A robot arm for cleanrooms has a hollow cast base, closed from below by a flat round plate. The joint between them must keep out dust and splashed cleaning fluid.

Requirements, measured from the base's vertical axis:
- The base offers a flat, machined ring face. Its opening is 160 mm across, and a recess wall of 183 mm surrounds it.
- The plate is 181 mm across and 2 mm thick.
- Eight M4 screws on a 171 mm circle, equally spaced, pull the plate up. They pass through the joint into threads that run right through the base's rim, and threadlocker seals these.
- Protection is IP54, at 5 to 45 °C, with wiping by alcohol and water.
- The joint is static and opened only for service.
- 400 are needed a year.

The joint is flat and static, so a flat ring cut from sheet is enough; an O-ring would need a groove in the casting. EPDM stands up to alcohol and water.

The sheet is soft closed-cell EPDM sponge, 1.5 mm thick. It is squeezed to 0.8 mm, by nearly half its thickness, which takes up small errors in a thin plate. The outside matches the plate at 181 mm. The bore is 162 mm, so the edge stays 1 mm back from the opening all round.

Solid rubber, 1 mm thick, would have to give only a fifth to fill the same gap, but it would miss even that. A strip 9.5 mm wide and 1 mm thick can hardly bulge: at 50 Shore A, a fifth takes some 12 MPa over 5000 mm², or 7.5 kN a screw, and a stainless M4 of class 70 yields near 4 kN. The thin plate would also bow between the screws. The sponge gives way in its own cells, and goes down to 0.8 mm with under 100 N a screw. The screws are turned only until the gap is 0.8 mm, and their threadlocker holds them there.

Eight 4.5 mm holes clear the screws. They leave 2.25 mm of rubber inside each hole and 2.75 mm outside, so the seal runs unbroken on both sides of the screws. A steel-rule die cuts outline, bore and holes in one stroke, which keeps them in register.

CAD program (CadQuery, mm):

```python
"""Bottom gasket."""

import cadquery as cq

CLEARANCE = {3: 3.4, 4: 4.5, 5: 5.5, 6: 6.6, 8: 9, 10: 11}
GASKET = 1.5  # soft closed-cell EPDM sponge: as cut

BOTTOM_D = 181
BOTTOM_OPENING = 160
d = BOTTOM_D
thick = GASKET
opening = BOTTOM_OPENING + 2

plate = (
    cq.Workplane("XY")
    .circle(d / 2)
    .circle(opening / 2)
    .polarArray(171 / 2, 22.5, 360, 8)
    .circle(CLEARANCE[4] / 2)
    .extrude(thick)
)

result = plate
```
